- Joins the upright web of a drone's wing spar to the rib at the wing's root. Both are 3 mm plywood and can be bonded.
- Datum: the point where the web's middle plane meets the rib's outer face, at half the wing's depth; x aft, y outboard, z up.
- The web runs outboard and is swept 15.8° aft. Its end stops 1.2 mm short of the rib. It is about 94 mm high here.
- On the rib, a socket's flange ends at x = −34 and a hole begins at x = 27. Above z = 18, a latch's housing begins at x = 21.
- Worst load: about 610 N vertically between web and rib, when the wing's mass is stopped in a hard landing.
- Inside a closed wing, which the sun heats.
- Two per aircraft, one of them turned over for the left wing; 400 a year.

Plywood joined end to face has almost no glue area, so the cleat gives each side a broad one. It is a fork: a flange on the rib and two cheeks that hold the web between them.

The 15.8° skew would make it awkward to bend or mill; printed in PA12 powder it costs nothing extra. The section is the same all the way up, so one shape turns over to serve the other wing.

It is 48 mm high, about half the web. The flange is 36 mm wide, between the socket and the latch's housing, which it clears by 3 mm. On 36 × 48 mm, 610 N gives 0.35 MPa of average shear in the glue. The cheeks reach about 26 mm along the web and are 1.6 mm thick, so they see 610/(2 × 1.6 × 48) = 4 MPa of shear. The load acts at the middle of their glue, about 14 mm from the rib. That adds up to 610 × 14/(2 × 1.6 × 48²/6) = 7 MPa of bending in the cheeks, and 610 × 14/(36 × 48²/6) = 0.6 MPa of pull at the upper or lower end of the flange's glue. PA12 still bears some 20 MPa in a hot wing. The gap of 3.4 mm leaves 0.2 mm for glue on each side. A 0.8 mm floor closes it at the rib. The web stops 1.2 mm from the rib, so 0.4 mm is left for the glue under the flange, about 0.1 mm, and for the print's scatter, about 0.2 mm; a 1.2 mm floor would leave nothing for either. The same scatter could close a gap of 3.2 mm to 3 mm and leave the cheeks no glue; the gap of 3.4 mm keeps at least 0.1 mm on each side.

CAD program (build123d, mm):

```python
"""Spar cleat. A fork, bonded to the root rib and to both sides of the spar's web."""

import math
from build123d import *

ROOT = 320  # where the outer panels part from the centre section
PLY = 3
SLOT = PLY + 0.4  # room for the cheeks' glue and the print's scatter
SPAR_FROM, SPAR_TO = (447, ROOT + PLY), (781, 1500)
CLEAT = (24, 48, 1.6)  # length, height and wall of the fork that joins the spar to the root rib; its cheeks run on 2 past that length


def box_at(xs, ys, radius=0):
    """The rectangle between these limits."""
    with BuildSketch(mode=Mode.PRIVATE) as sketch:
        with Locations((sum(xs) / 2, sum(ys) / 2)):
            RectangleRounded(abs(xs[1] - xs[0]), abs(ys[1] - ys[0]), radius) if radius else Rectangle(abs(xs[1] - xs[0]), abs(ys[1] - ys[0]))
    return sketch.sketch


def about(middle, width):
    return middle - width / 2, middle + width / 2


SPAR_WAY = (Vector(SPAR_TO) - Vector(SPAR_FROM)).normalized()
CLEAT_FLOOR = 0.8  # between the spar's web and the root rib, which are 1.2 apart: the rest is for glue and the print's scatter

length, height, wall = CLEAT
with BuildPart() as cleat:
    with BuildSketch():
        add(box_at(about(0, 36), (0, wall)))
        with Locations(Location(SPAR_WAY * (length / 2), (0, 0, math.degrees(math.atan2(SPAR_WAY.Y, SPAR_WAY.X))))):
            Rectangle(length + 4, SLOT + 2 * wall)
            Rectangle(length + 8, SLOT, mode=Mode.SUBTRACT)
        add(box_at(about(0, 40), (-5, 0)), mode=Mode.SUBTRACT)
        add(box_at(about(0, 36), (0, CLEAT_FLOOR)))
    extrude(amount=height / 2, both=True)

result = cleat.part
```
